The foam canopy of a model plane is laid on 6 mm too far back, then slid forward. Two identical hooks at its front must catch under a fixed plate in the nose and hold that end down. A screw holds the tail.

Measure from the canopy's front end, aft, and from its rim, up. The fixed plate is 3 mm thick, its top level with the rim, and its rear edge is 20 mm back. Below the rim each hook moves in a pocket 5 mm wide and 10 mm deep, from 14 to 42 mm back. Above the rim is at least 15 mm of solid foam to glue into.

Air suction and a camera on the canopy lift each hook with up to 5 N. The owner works it before every flight, often without looking. Yearly need: 10,000.

Each hook is a flat profile standing upright, so one laser cut in 3 mm plywood makes it whole, and the wood glues well into foam.

The shank is 9.5 mm wide and goes 13 mm up into the canopy, which gives about 250 mm² of glued sides. Its front face stops 0.5 mm behind the fixed plate. The toe reaches 5.5 mm further forward, so 5 mm of it lies under the plate. Slid back 6 mm, it clears the plate's edge by 1 mm and lifts out.

There is 0.3 mm between toe and plate. The toe's top slopes down 1.5 mm at the front, so it finds its way under when the canopy isn't quite down.

The toe is 5.7 mm deep at its root. A load of 5 N acting 3.3 mm out gives about 1 MPa there, very little for plywood. The foot ends 9 mm below the rim, 1 mm above the pocket's floor.

The model, in build123d:

```python
"""Canopy tongue. It stands upright in the canopy; x runs forward from the canopy's front end, so places aft of it are negative, and y runs up from the rim. The toe's top is sloped, to find its way under the nose plate."""

from build123d import *

TONGUE_FRONT = -20.5
TONGUE_BACK = -30
TONGUE_UP = 13
TONGUE_DOWN = 9
TONGUE_TOE = 5.5
TONGUE_PLAY = 0.3
TONGUE_LEAD = 1.5
PLY = 3

toe, top = TONGUE_FRONT + TONGUE_TOE, -PLY - TONGUE_PLAY
with BuildPart() as hook:
    with BuildSketch():
        Polygon((TONGUE_BACK, TONGUE_UP), (TONGUE_BACK, -TONGUE_DOWN), (toe, -TONGUE_DOWN), (toe, top - TONGUE_LEAD), (toe - 1.5 * TONGUE_LEAD, top),
                (TONGUE_FRONT, top), (TONGUE_FRONT, TONGUE_UP), align=None)
    extrude(amount=PLY)

result = hook.part
```
